Rear shell of a charger's electronics; it plugs onto a wall-mounted wiring bay. Datum: wall plane z 0, housing centre.

- Bay wall: edge at z 39, centre line (±43, -111.5), (±69, -60), (±69, 88), R8; sealed by foam 4 wide, 3 high, squeezed to 2.
- Rails 8 wide, faces 2.2 outside that line, at (±69, -45), (±69, 66), (±35, 88).
- Latch: 16 wide at y 104, hook at z 41.8 reaching y 107.1.
- Bay screws, 3.5 mm: (±56, ±105.5).
- Blades 2 x 9 at x 0, ±26, ±52, y 66; tips z 25, earth 19.
- Board: underside z 49; 2.9 mm screws at (-86, 62), (-39, 71), (40, 70), (86, 15), (38, -86), (-19, -60), (-80, -68).
- Socket carrier: underside z 72.4; 3.5 mm screws at (28, 32), (56, 32), (75, -38), (9, -38); 20 N·m tilting.
- Lid: underside z 72.5; 3.5 mm screws at x ±105, y 0, ±80; foam on a 194 square, R10, squeezed from 3 to 2.
- Cover: edge z 66, 230 x 232.
- Outdoors, IP54; 40,000 a year.

So many fixed points at different heights call for one moulding. Flame-retardant polycarbonate stays tough in frost.

Walls and floor are 2.5 mm. Under the socket the floor is 4 mm, because 20 N·m over towers 70 mm apart pulls over 140 N on each upper screw. Tall towers are cored from behind to avoid sink marks. Their tops stop carrier and lid at the right height, so the foam keeps its 2 mm.

A continuous wall follows the 194 mm square and ends as a tongue at z 70.5, against the lid's foam. On the back, a groove takes the bay's foam, and a ridge inside restores the floor's thickness there.

Six fins reach back to z 12, beyond the blade tips at 25 and 19. They meet the rails first, and the tub can stand on them on a bench. Their lead-ins are 5 mm long and the play on the rails is 0.3 mm.

A 3 mm lip keeps rain out of the cover's upper seam. Two shallow notches at the bottom drain it.

CAD program (CadQuery, mm):

```python
"""Tub."""

import math

import cadquery as cq

WIDTH = 230
HEIGHT = 232
T, RIB, STOUT = 2.5, 1.6, 4  # walls, ribs, and the plates that carry load
DRAFT, RIB_DRAFT = 1, 0.5
CORNER_R, ROOT_R = T / 2, 0.8  # inside corners between walls, and at the roots of ribs and bosses
PILOT, CLEAR, PILOT_DEPTH, TOWER_D = 2.8, 3.8, 12, 8  # for 3.5 screws
SMALL_PILOT = 2.3
SMALL_DEPTH = 8.6
BOSS_D = 6.2
GROOVE_W, GASKET_H, SQUEEZE = 4, 3, 1  # closed-cell EPDM foam
BAY_DEPTH = 39
BAY, BAY_R = [(43, -111.5), (69, -60), (69, 88)], 8  # right half of the wall's centre line
BAY_CORNERS = BAY + [(-x, y) for x, y in BAY[::-1]]
BODY_SCREWS = [(x, y) for x in (-56, 56) for y in (-105.5, 105.5)]
FIN_W = 10
FIN_H = 27
FIN_LEAD = 5
FIN_OUT = 2.5
FINS = [*(cq.Location((side * BAY[2][0], y, 0), (0, 0, 1), 90 - 90 * side) for side in (-1, 1) for y in (-45, 66)),
        *(cq.Location((x, BAY[2][1], 0), (0, 0, 1), 90) for x in (-35, 35))]
LATCH_W = 16
LATCH_T = 3
LATCH_Y = 104
POLE_PITCH, POLE_Y = 26, 66
POLES = [(k * POLE_PITCH, POLE_Y) for k in range(-2, 3)]
BLADE_W = 9
BLADE_T = 2
SEAM_Z, TUB_BACK, TUB_BACK_Y, TUB_BAND = 66, (228, 228), -1.5, 4
LIP_W, LIP_H = 220, 3
DRAINS, DRAIN_W, DRAIN_H = (-20, 20), 14, 0.9
SEAL_W = 194
SEAL_R = 10
FLANGE_Z = 72.5
LID_SCREWS = [(x, y) for x in (-105, 105) for y in (-80, 0, 80)]
RIM_Z = 116
WELL_DEPTH = 35.5
SOCKET_BACK = RIM_Z - WELL_DEPTH - T
RETAINER_Z = SOCKET_BACK - 1.6
SOCKET_TOWERS, SOCKET_TOWER_D = [(28, 32), (56, 32), (75, -38), (9, -38)], 10
FOOTING_SIZE, FOOTING_AT = (122, 124), (36, -6)  # the tub's floor is stout under the socket
BOARD_Z = 49
BOARD_SCREWS = [(-86, 62), (-39, 71), (40, 70), (86, 15), (38, -86), (-19, -60), (-80, -68)]


def outline(points, r):
    wire = cq.Wire.makePolygon([cq.Vector(x, y, 0) for x, y in points], close=True)
    return wire.fillet(r, wire.Vertices())


def rect(w, h, r):
    return outline([(i * w / 2, j * h / 2) for i, j in ((-1, -1), (1, -1), (1, 1), (-1, 1))], r)


def band(line, width, z0, z1, angle=DRAFT):
    """A drafted ring along a closed line: true to size at z0, narrower toward z1."""
    lean = abs(z1 - z0) * math.tan(math.radians(angle))
    outer, inner = [
        cq.Solid.makeLoft(
            [line.offset2D(side * by)[0].moved(cq.Location((0, 0, z)))
             for by, z in ((width / 2, z0), (width / 2 - lean, z1))],
            True,
        )
        for side in (1, -1)
    ]
    return cq.Workplane(obj=outer).cut(cq.Workplane(obj=inner))


def prism(w, h, z0, z1, points, angle=DRAFT):
    """Drafted blocks: true to size at z0, narrower toward z1."""
    return cq.Workplane("XY", origin=(0, 0, z0)).pushPoints(points).rect(w, h).extrude(z1 - z0, taper=angle)


def cones(d, z0, z1, points, angle=RIB_DRAFT):
    """Drafted discs: true to size at z0, narrower toward z1."""
    height = abs(z1 - z0)
    cone = cq.Solid.makeCone(
        d / 2, d / 2 - height * math.tan(math.radians(angle)), height, cq.Vector(0, 0, z0), cq.Vector(0, 0, z1 - z0)
    )
    return cq.Workplane(obj=cq.Compound.makeCompound([cone.moved(cq.Location((x, y, 0))) for x, y in points]))


def blend(body, added, r=CORNER_R):
    """Adds walls or bosses that are sunk into the floor, and rounds the inside corners where they meet."""

    def at_root(edge):
        middle = edge.positionAt(0.5)
        if not BAY_DEPTH - 0.1 < middle.z < BAY_DEPTH + STOUT + 0.1:
            return False
        return added.val().distance(cq.Vertex.makeVertex(*middle.toTuple())) < 1e-3

    return body.union(added).edges().filter(at_root).fillet(r)


def bosses(body, points, top, root):
    """Bosses for 2.9 screws."""
    body = body.union(cones(BOSS_D, top, root, points, -RIB_DRAFT))
    return body.cut(cones(SMALL_PILOT, top, top - SMALL_DEPTH, points))


def towers(body, points, top, back, depth=PILOT_DEPTH, d=TOWER_D):
    """Tall bosses for 3.5 screws, cored out from the back."""
    body = blend(body, cones(d, top, back + 1, points, -RIB_DRAFT), ROOT_R)
    body = body.cut(cones(PILOT, top, top - depth, points))
    return body.cut(cones(d - 3.5, back, top - depth - 2, points))


BAY_LINE = outline(BAY_CORNERS, BAY_R)
SEAL_LINE = rect(SEAL_W, SEAL_W, SEAL_R)


def tub_form(inset, back):
    """The tub's solid form, or what lies so far inside its walls."""
    sections = [(*TUB_BACK, TUB_BACK_Y, back), (WIDTH - 0.2, HEIGHT - 0.1, 0, SEAM_Z - TUB_BAND), (WIDTH, HEIGHT, 0, SEAM_Z)]
    wires = [rect(w - 2 * inset, h - 2 * inset, 2).moved(cq.Location((0, y, z))) for w, h, y, z in sections]
    return cq.Workplane(obj=cq.Solid.makeLoft(wires, True))


floor, step = BAY_DEPTH + T, SEAM_Z - TUB_BAND

# the fin, with a slanted lead at its tip
tip = BAY_DEPTH - FIN_H
fin = prism(FIN_W, T, BAY_DEPTH + 0.5, tip, [(FIN_OUT + FIN_W / 2, 0)], RIB_DRAFT).cut(
    cq.Workplane("XZ")
    .polyline([(FIN_OUT - 1, tip + FIN_LEAD + 1), (FIN_OUT + FIN_LEAD + 1, tip - 1), (FIN_OUT - 1, tip - 1)])
    .close()
    .extrude(T, both=True)
)

tub = tub_form(0, BAY_DEPTH).cut(tub_form(T, floor).faces("<Z").edges().fillet(CORNER_R))
tub = tub.union(prism(LIP_W, LIP_H + 1, SEAM_Z, SEAM_Z - T, [(0, (HEIGHT + LIP_H - 1) / 2)], 5))  # keeps rain out of the seam
# let out what gets under the cover
tub = tub.cut(prism(DRAIN_W, 4 * T, SEAM_Z, SEAM_Z - DRAIN_H, [(x, -HEIGHT / 2) for x in DRAINS], 10))
tub = tub.union(prism(*FOOTING_SIZE, floor, BAY_DEPTH + STOUT, [FOOTING_AT], 30))
tub = blend(tub, band(SEAL_LINE, 2.8, floor - 0.5, FLANGE_Z - GASKET_H + SQUEEZE, RIB_DRAFT))

tub = towers(tub, LID_SCREWS, FLANGE_Z, BAY_DEPTH)
# ribs tie it to both walls
tub = tub.union(prism(5, RIB, floor, step, [(x + dx, y) for x, y in LID_SCREWS for dx in (-5.5, 5.5)], RIB_DRAFT))
tub = towers(tub, SOCKET_TOWERS, RETAINER_Z - STOUT, BAY_DEPTH, d=SOCKET_TOWER_D)
tub = bosses(tub, BOARD_SCREWS, BOARD_Z, floor)

# backs the bay gasket's groove
ridge = band(BAY_LINE, GROOVE_W + 4, floor, floor + GASKET_H - SQUEEZE).cut(
    cq.Workplane("XY", origin=(0, 0, floor - 1)).pushPoints([SOCKET_TOWERS[2]]).circle(TOWER_D / 2).extrude(GASKET_H + 1)
)
tub = tub.union(ridge)

# off the wall, the body stands on them and not on its blades
tub = blend(tub, cq.Workplane(obj=cq.Compound.makeCompound([fin.val().moved(place) for place in FINS])), ROOT_R)

tub = tub.cut(band(BAY_LINE, GROOVE_W, BAY_DEPTH - 0.1, BAY_DEPTH + GASKET_H - SQUEEZE))
tub = tub.cut(prism(LATCH_W + 2, LATCH_T + 2.2, floor, BAY_DEPTH, [(0, LATCH_Y - 1)], 0))
tub = tub.cut(cq.Workplane("XY").pushPoints(BODY_SCREWS).circle(CLEAR / 2).extrude(SEAM_Z))
tub = tub.cut(prism(BLADE_T + 1, BLADE_W + 1, floor, BAY_DEPTH, POLES))

result = tub
```
